Upper skin for the removable right wing panel of a survey drone, 150 a year, to be replaceable at a modest price.

Measure x outboard from the wing joint and y forward from the spar. The panel is 972 mm long. Its chord falls from 360 to 215 mm, with the leading edge at y = 110 and 70. The section is a four-digit one, 14% thick with 4% camber. The lower skin meets yours at the chord plane with 0.15 mm of glue. The panel rises 4 degrees from the joint, and the joint face is upright.

A foam core, ribs and metal spars carry the skin. No strip wider than 33 mm is left free, except over the servo at x = 194 to 299, where strips reach about 66 mm. The aileron runs from x = 250 to 850. Its hinge lies 50 mm ahead of the trailing edge, and its round nose has an 8 mm radius. Expect full sun, with the skin 25 K warmer than when it was glued. It should stay smooth in normal flight.

A smooth shell, open on one side and needed 150 times a year, suits vacuum forming over a plug. The tool is cheap, and a cycle takes minutes where a laminate takes hours. Parted at the chord plane, the shell has no undercut and lifts straight off. I choose ASA because it stands the sun and takes paint.

The thickness follows from buckling. A strip 33 mm wide and 0.8 mm thick, held at both edges, stays flat up to a strain of about 6.3 x (0.8 / 33)² = 0.37%. Warmed by 25 K, ASA wants to grow by some 0.18% more than the aluminium spars. Half of the limit is then left for bending in flight. Over the servo the free skin is wider. At 66 mm the limit is 0.09% at best, half of what the sun alone asks, and a bare skin would ripple there in hot weather. So plywood strips 3 mm square are glued to its inside after forming, between x = 194 and 299. They run along the span, as does their grain, stop 1 mm short of core and rib, and leave no more than 33 mm free between them, which brings the limit back to 0.37%. With plywood at 8 GPa and ASA at 2 GPa, a strip 66 mm long and its share of the skin bear some 390 N before they bow, and the sun pushes with about 100 N. The servo leaves 3.6 mm of room for them.

After forming, the edges are routed. The root is cut 4 degrees off square, so that it stands upright at the joint. The aileron's opening is 604 mm long and stops 4 mm ahead of the hinge, so the skin laps over the round nose.

The part in CadQuery (millimetres):

```python
"""Right outer top skin, drawn in one with the plywood strips that are glued in it."""

import math
import cadquery as cq

BOND, SHELL_BOND = 0.1, 0.15  # glue lines: of ribs and frames, and between the halves of a shell
JOINT_GAP = 0.3
LEAD_Y, CHORD = 110, 360
PANEL, TIP_LEAD_Y, TIP_CHORD, DIHEDRAL = 972, 70, 215, 4
WING_FOIL = (0.14, 0.04)
TRAILING = 1.5  # added to each side near the trailing edge
SKIN = 0.8
SERVO_GAP, SERVO_RIB = (194, 299), 3  # where the core leaves room for the servo, and the thickness of the rib in it
STRIP, STRIP_PLAY = 3, 1  # plywood strips under the skin there, and what they keep from core and rib
STRIPS = [(-53.5, 299), (-89.5, 299), (-125.5, 299), (-161.5, 249), (-197.5, 249)]  # y, and how far out; the last two end at the aileron
FLAP_CHORD = 50
FLAP_COVE = 4
AILERON_X, AILERON_L = 250, 600


def cos(degrees):
    return math.cos(math.radians(degrees))


TE_SWEEP = math.degrees(math.atan((TIP_LEAD_Y - TIP_CHORD - LEAD_Y + CHORD) / PANEL))
TE_SLOPE = math.tan(math.radians(TE_SWEEP))
HINGE_IN_PANEL = cq.Plane(
    origin=(AILERON_X, LEAD_Y - CHORD + AILERON_X * TE_SLOPE + FLAP_CHORD / cos(TE_SWEEP), 0),
    xDir=(1, TE_SLOPE, 0),
    normal=(0, 0, 1),
)


def foil_height(chord, foil, s):
    """The upper surface of a NACA four-digit section, at the share s of its chord."""
    thick, camber = foil
    line = camber * (s * (0.8 - s) / 0.16 if s < 0.4 else (0.2 + 0.8 * s - s * s) / 0.36)
    half = 5 * thick * (0.2969 * math.sqrt(s) - 0.126 * s - 0.3516 * s**2 + 0.2843 * s**3 - 0.1036 * s**4)
    return chord * (line + half) + TRAILING * s * (1 - s**24)


def foil_line(lead, chord, foil, inset=0.0, count=20):
    """Points (y, z) of the surface, or of a line inset from it, from the nose to where it meets the chord plane again."""
    def point(s):
        slope = math.atan((foil_height(chord, foil, s + 1e-5) - foil_height(chord, foil, s - 1e-5)) / (2e-5 * chord))
        return lead - s * chord - inset * math.sin(slope), foil_height(chord, foil, s) - inset * math.cos(slope)

    low, high = 0.8, 1.0
    for _ in range(30):
        middle = (low + high) / 2
        low, high = (middle, high) if point(middle)[1] > 0 else (low, middle)
    return [(lead - inset, 0), *(point(high * (1 - cos(k * 150 / count)) / (1 - cos(150))) for k in range(1, count)), (point(high)[0], 0)]


def planform(x):
    """Leading edge and chord of the outer wing."""
    return LEAD_Y + (TIP_LEAD_Y - LEAD_Y) * x / PANEL, CHORD + (TIP_CHORD - CHORD) * x / PANEL


def skin_wire(x, insets):
    outer, inner = (foil_line(*planform(x), WING_FOIL, inset) for inset in insets)
    return (
        cq.Workplane("YZ", origin=(x, 0, 0))
        .spline(outer, parameters=list(range(len(outer))))
        .lineTo(*inner[-1])
        .spline(inner[::-1], parameters=list(range(len(inner))))
        .close()
        .val()
    )


def ruled(stations, insets=(0, SKIN)):
    return cq.Workplane(obj=cq.Solid.makeLoft([skin_wire(x, insets) for x in stations], True))


# All that the plywood strips fill, in plan
strips = cq.Workplane("XY")
for y, end in STRIPS:
    strips = strips.moveTo((SERVO_GAP[0] + end) / 2, y).rect(end - SERVO_GAP[0] - 2 * STRIP_PLAY, STRIP)
strips = strips.extrude(50, both=True)

# the servo's rib passes here
rib_gap = (
    cq.Workplane(HINGE_IN_PANEL)
    .center(-SERVO_RIB / 2, 0)
    .rect(SERVO_RIB + 2 * STRIP_PLAY, CHORD)
    .extrude(50, both=True)
)

below = cq.Workplane("XY", origin=(0, 0, SHELL_BOND / 2)).rect(2 * PANEL, 3 * CHORD).extrude(-50)

joint = (
    cq.Workplane("YZ", origin=(JOINT_GAP, 0, 0))
    .rect(2 * CHORD, CHORD)
    .extrude(-20)
    .rotate((0, 0, 0), (0, 1, 0), DIHEDRAL)
)

aileron_bay = (
    cq.Workplane(HINGE_IN_PANEL)
    .center(AILERON_L / 2, FLAP_COVE - (FLAP_CHORD + 20) / 2)
    .rect(AILERON_L + 4, FLAP_CHORD + 20)
    .extrude(50, both=True)
    .edges("|Z")
    .fillet(3.2)
)

# The strips first: a layer that begins within the skin, so that both join, less the gaps
skin = (
    ruled(SERVO_GAP, (SKIN / 2, SKIN + STRIP))
    .intersect(strips)
    .cut(rib_gap)
    .union(ruled((-5, PANEL - BOND)))
    .cut(below)
    .cut(joint)
    .cut(aileron_bay)
)

result = skin
```
